- Job: removable cover for one side of a cabinet with warm electronics in it. It has to let air through but keep out spatter and drips from above.
- The opening is 305 mm wide and 237 mm high, in a frame of square tubes. Datum: its centre, on the tubes' outer plane.
- It rests on two upright steel bars whose faces lie 3.5 mm behind that plane.
- The bars have M5 threads at x = ±141.5 mm, y = ±105.5 mm; they are welded in and can be up to 0.5 mm out of place.
- Nothing may stand more than 10 mm outside the tubes.
- 200 a year.

Air has to pass while falling spatter must not, so the vents are louvres that open downward. There are seven, 78 mm wide, each pressed 4 mm out of the sheet. Every one leaves a slot about 2.5 mm high, some 13 cm² in all; whether that cools the cabinet enough is to be tested. The group sits 18 mm above the middle, where the warm air gathers.

DC01 draws into such shapes without tearing. The sheet is 1.5 mm, and a punch press makes outline, holes and louvres in one clamping. At 301 x 231 mm it leaves 2 mm at the sides and 3 mm above and below. The bars lie behind the gaps at the sides, but they leave the one above open: drips that creep round the top tube's edge, and spatter that falls aslant, would get in there. The frame's designer is therefore asked for a steel bar of 260 x 10 x 6 mm, welded from inside under the top tube, between the upright bars and level with their faces. It reaches 7 mm down behind the panel, which keeps drips out only with this bar in place. The panel's face lies 2 mm behind the tubes, so the louvres stand only 2 mm proud. The 6.6 mm holes give the M5 screws 0.8 mm of play all round, more than the bars stray.

The part in CadQuery (millimetres):

```python
"""Side panel. Its back lies on z = 0, which is 3.5 mm behind the tubes' outer plane; +y is up and +z points out of the cabinet."""

import cadquery as cq

PANEL_L = 301
PANEL_H = 231
PANEL_T = 1.5
PANEL_SCREWS, PANEL_HOLE = (283, 211), 6.6
LOUVRE_L, LOUVRE_W, LOUVRE_H, LOUVRE_PITCH, LOUVRES = 78, 13, 4, 21.5, 7


def louvre_places():
    return [(0, (k - (LOUVRES - 1) / 2) * LOUVRE_PITCH + 18) for k in range(LOUVRES)]


def louvre_hood(z):
    """Stands full height at its open lower edge, and falls to the sheet on the other three sides."""
    x, y = LOUVRE_L / 2, LOUVRE_W / 2
    side = (
        cq.Workplane("YZ")
        .polyline([(-y, z - 1), (y, z - 1), (y, z), (-y, z + LOUVRE_H)])
        .close()
        .extrude(x, both=True)
    )
    front = (
        cq.Workplane("XZ")
        .polyline([(-x, z - 1), (x, z - 1), (x, z), (x - LOUVRE_H, z + LOUVRE_H), (LOUVRE_H - x, z + LOUVRE_H), (-x, z)])
        .close()
        .extrude(y, both=True)
    )
    return side.intersect(front)


hood, hollow = louvre_hood(PANEL_T), louvre_hood(0)
panel = (
    cq.Workplane("XY")
    .box(PANEL_L, PANEL_H, PANEL_T, centered=(True, True, False))
    .faces(">Z")
    .workplane()
    .rect(*PANEL_SCREWS, forConstruction=True)
    .vertices()
    .hole(PANEL_HOLE)
)
for x, y in louvre_places():
    panel = panel.union(hood.translate((x, y, 0))).cut(hollow.translate((x, y, 0)))

result = panel
```
